Design the outer tube of a toy excavator's screw actuator. Positions are along its axis, from the foot pivot.

- A rotating nut lies inside from 12.15 to 77.85 mm: 11.9 mm across up to 24.6, tapering to 10.8 mm by 26.6. It must turn freely and be inserted from the foot end.
- A 4.5 mm steel rod slides out at the far end. The 8 mm screw behind it must be stopped at 78 mm.
- With the actuator closed, the rod's eye may rest on the tube's end at 80 mm.
- The foot's flat face lies at 12 mm. Its two cheeks stand 8.0 mm apart, begin 6.6 mm off the axis and hold the tube by two 4.8 mm cross axles, 10 mm off the axis, at 16 and 24 mm.
- Load: 25 N push or pull.
- Indoors, dry, handled by builders.
- 100,000 a year.

The nut goes in from the foot, so the tube is open there and closed at the far end. That also suits injection moulding in ABS: one long core draws out toward the foot. The 0.3 mm lead-in at the outer end of the rod's hole needs a short second core, from the far end. The bore is 11.1 mm at the closed end, 0.3 mm over the nut, and its 0.6° draft opens it to about 12.5 mm at the mouth, where the nut is thickest.

A 2 mm end wall does three jobs. Its 4.7 mm hole guides the rod, its inner face stops the screw at 78 mm, and it takes the nut's thrust when the actuator pulls.

The outside is 15 mm, which leaves about 1.3 mm of wall at the mouth. A lug 7.8 mm thick fits between the cheeks and has two 4.9 mm holes. A 25 N pull acts 10 mm from them, so 250 N mm is shared by axles 8 mm apart. With the pull itself, each carries about 34 N. Short flutes near the foot give fingers a grip and leave about 0.6 mm of wall under them.

The model, in CadQuery:

```python
"""Actuator barrel. Along x from the foot pivot, open toward it, with the lug for the foot's two axles on +y."""

import math
import cadquery as cq

GRID = 8.0
BEAM_W = 7.4
BEAM_T = 7.8
HOLE_D = 4.9
DRAFT = 0.6
SLOPE = math.tan(math.radians(DRAFT))
SEAM_W = 0.6
SEAM_DEEP = 0.3
BARREL_D, BARREL_FROM, BARREL_TO, BARREL_END, BARREL_SEAM = 15.0, 12.0, 80.0, 2.0, 32.0
BARREL_BORE = 11.1  # at its closed end
LUG_OFF, LUG_AT = 10.0, (16.0, 24.0)
ROD_D = 4.5
ROD_PLAY = 0.2


def turned(profile):
    """A solid of revolution about x from (x, radius) points."""
    return cq.Workplane("XY").polyline(profile).close().revolve(360, (0, 0, 0), (1, 0, 0))


def wedge(x0, x1, y0, y1, root, tip):
    """A block that stands on z = root and narrows by the draft toward z = tip."""
    base = cq.Plane(origin=((x0 + x1) / 2, (y0 + y1) / 2, root), xDir=(1, 0, 0), normal=(0, 0, tip - root))
    return cq.Workplane(base).rect(x1 - x0, y1 - y0).extrude(abs(tip - root), taper=DRAFT)


end, r = BARREL_TO - BARREL_END, BARREL_D / 2
seam = [(BARREL_SEAM - SEAM_W / 2, r), (BARREL_SEAM, r - SEAM_DEEP), (BARREL_SEAM + SEAM_W / 2, r)]
part = turned([(BARREL_FROM, 0), (BARREL_FROM, r), *seam, (BARREL_TO - 0.5, r), (BARREL_TO, r - 0.5), (BARREL_TO, 0)])

# grip flutes
for y in (-3, -1, 1, 3):
    for up in (1, -1):
        part = part.cut(wedge(BARREL_FROM + 1, BARREL_FROM + 9, y - 0.5, y + 0.5, up * (r + 1), up * (r - 0.6 - y * y / BARREL_D)))

lug = (
    cq.Workplane("XY", origin=(sum(LUG_AT) / 2, (r - 2 + LUG_OFF) / 2, 0))
    .rect(LUG_AT[1] - LUG_AT[0], LUG_OFF - (r - 2))
    .offset2D(BEAM_W / 2)
    .extrude(BEAM_T / 2, taper=DRAFT)
    .mirror("XY", union=True)
)
part = part.union(lug)

# axle holes, narrowest at mid-thickness
wide = HOLE_D / 2 + SLOPE * GRID
for x in LUG_AT:
    hole = (
        cq.Workplane("XZ", origin=(x, LUG_OFF, 0))
        .polyline([(0, -GRID), (wide, -GRID), (HOLE_D / 2, 0), (wide, GRID), (0, GRID)])
        .close()
        .revolve(360, (0, 0, 0), (0, 1, 0))
    )
    part = part.cut(hole)

# drafted bore, then the rod's hole with a lead-in at its mouth
rod_r, lead = (ROD_D + ROD_PLAY) / 2, 0.3
part = part.cut(
    turned([
        (BARREL_FROM, 0),
        (BARREL_FROM, BARREL_BORE / 2 + SLOPE * (end - BARREL_FROM)),
        (end, BARREL_BORE / 2),
        (end, rod_r),
        (BARREL_TO - lead, rod_r),
        (BARREL_TO, rod_r + lead),
        (BARREL_TO, 0),
    ])
)

result = part
```
